We need the housing for a sliding beam at the front of a steel skid, 200 a year. The beam is a hollow section, 60 wide and 100 high, weighing 21 kg with its fittings. Pallets are pushed against it, and it must sit without rattle although rolled sections vary by almost a millimetre.

The housing closes onto a back plate 130 high, 1120 long and 5 thick, whose front face carries two 6 mm strips. The skid is 140 deep, and the housing may not stand above or below it.

Measure along the beam from the plate's middle, and down from the deck's top. The beam has M6 threads in its front face at 143 and 193 along, 58 down. Extended, its centre of mass lies at 800. A block under it, 15 mm in front of its centreline, ends at 491 and must be caught after 10 mm of outward travel. Indoor use, painted.

The beam needs a box that is easy to enter and still holds it tight. I bend a channel from 5 mm S235, 140 high, 80 deep and 1120 long, and the back plate closes it. The depth adds up as 5 wall, 60 beam, 4 play, 6 strip and 5 plate.

The play is taken out by screws. Two M10 threads in the floor, at −30 and 535, take adjusters that lift the beam to just under the roof. Two 7.5 mm holes in the front let M6 screws draw it forward, with room for its final height.

The outer adjuster carries most. The overhang gives 21 x 9.81 x 0.265 = 55 N m, so it bears about 300 N, little for an M10 thread even in 5 mm.

An M8 thread in the floor at 505 takes the screw that catches the block. A 7 mm slot, 295 long, lies lower in the front. The threads are tapped in a jig, and the sleeve is powder-coated with the skid.

CAD program (FreeCAD, mm):

```python
"""Sleeve. A channel with x upward; with its back plate it is the box that the beam slides in.
x = 0 lies 70 below the deck's top, y runs along the beam from the plate's middle, and z runs back from the outer front face."""

import FreeCAD as App
import Part
from FreeCAD import Vector

SKID_DEPTH = 140
SKID_FRONT = 165
SLEEVE_LONG, SLEEVE_WIDE, SLEEVE_WALL = 1120, 80, 5
SLEEVE_SLOT, SLEEVE_SLOT_Z, SLEEVE_SLOT_W = (232, 527), -92, 7
SLEEVE_SCREWS = (143, 193)
BEAM_WIDE, BEAM_HOLE, BEAM_HOLE_Z = 60, 7.5, -58
BEAM_X = SKID_FRONT + SLEEVE_WIDE - SLEEVE_WALL - BEAM_WIDE / 2
GLIDE_Y, GLIDE_M = (-30, 535), 10
BEAM_STOP_X, BEAM_STOP_Y, BEAM_STOP_M = 15, 505, 8  # a screw in the sleeve's floor


def rounded_block(wide, z, r):
    """A block from z up to the flanges' ends, with its two long lower edges rounded."""
    block = Part.makeBox(wide, SLEEVE_LONG, SLEEVE_WIDE - z, Vector(-wide / 2, -SLEEVE_LONG / 2, z))
    edges = [e for e in block.Edges
             if abs(e.CenterOfMass.y) < 0.01 and abs(e.CenterOfMass.z - z) < 0.01]
    return block.makeFillet(r, edges)


def make_channel(t, r):
    """A sheet with two flanges folded up; sizes are outside."""
    return rounded_block(SKID_DEPTH, 0, r + t).cut(rounded_block(SKID_DEPTH - 2 * t, t, r))


def sleeve_floor(x, y):
    """A place under the sleeve, from the beam's axis, in the sleeve's own coordinates."""
    return Vector(-SKID_DEPTH / 2, y, SKID_FRONT + SLEEVE_WIDE - BEAM_X - x)


STOP_HOLE = sleeve_floor(BEAM_STOP_X, BEAM_STOP_Y)
SLEEVE_THREADS = [(STOP_HOLE, BEAM_STOP_M), *((sleeve_floor(0, y), GLIDE_M) for y in GLIDE_Y)]


def sleeve_slot():
    x, r = SKID_DEPTH / 2 + SLEEVE_SLOT_Z, SLEEVE_SLOT_W / 2
    y0, y1 = SLEEVE_SLOT[0] + r, SLEEVE_SLOT[1] - r
    a, b, c, d = Vector(x - r, y0, 0), Vector(x + r, y0, 0), Vector(x + r, y1, 0), Vector(x - r, y1, 0)
    outline = Part.Wire([
        Part.Arc(a, Vector(x, SLEEVE_SLOT[0], 0), b).toShape(),
        Part.LineSegment(b, c).toShape(),
        Part.Arc(c, Vector(x, SLEEVE_SLOT[1], 0), d).toShape(),
        Part.LineSegment(d, a).toShape(),
    ])
    return Part.Face(outline).extrude(Vector(0, 0, SLEEVE_WALL))


channel, slot = make_channel(SLEEVE_WALL, SLEEVE_WALL), sleeve_slot()
holes = [Part.makeCylinder(BEAM_HOLE / 2, SLEEVE_WALL, Vector(SKID_DEPTH / 2 + BEAM_HOLE_Z, y, 0))
         for y in SLEEVE_SCREWS]
threads = [Part.makeCylinder(m / 2, SLEEVE_WALL, place, Vector(1, 0, 0)) for place, m in SLEEVE_THREADS]

sleeve = channel
for tool in [slot, *holes, *threads]:
    sleeve = sleeve.cut(tool)

result = sleeve.removeSplitter()
Part.show(result)
```
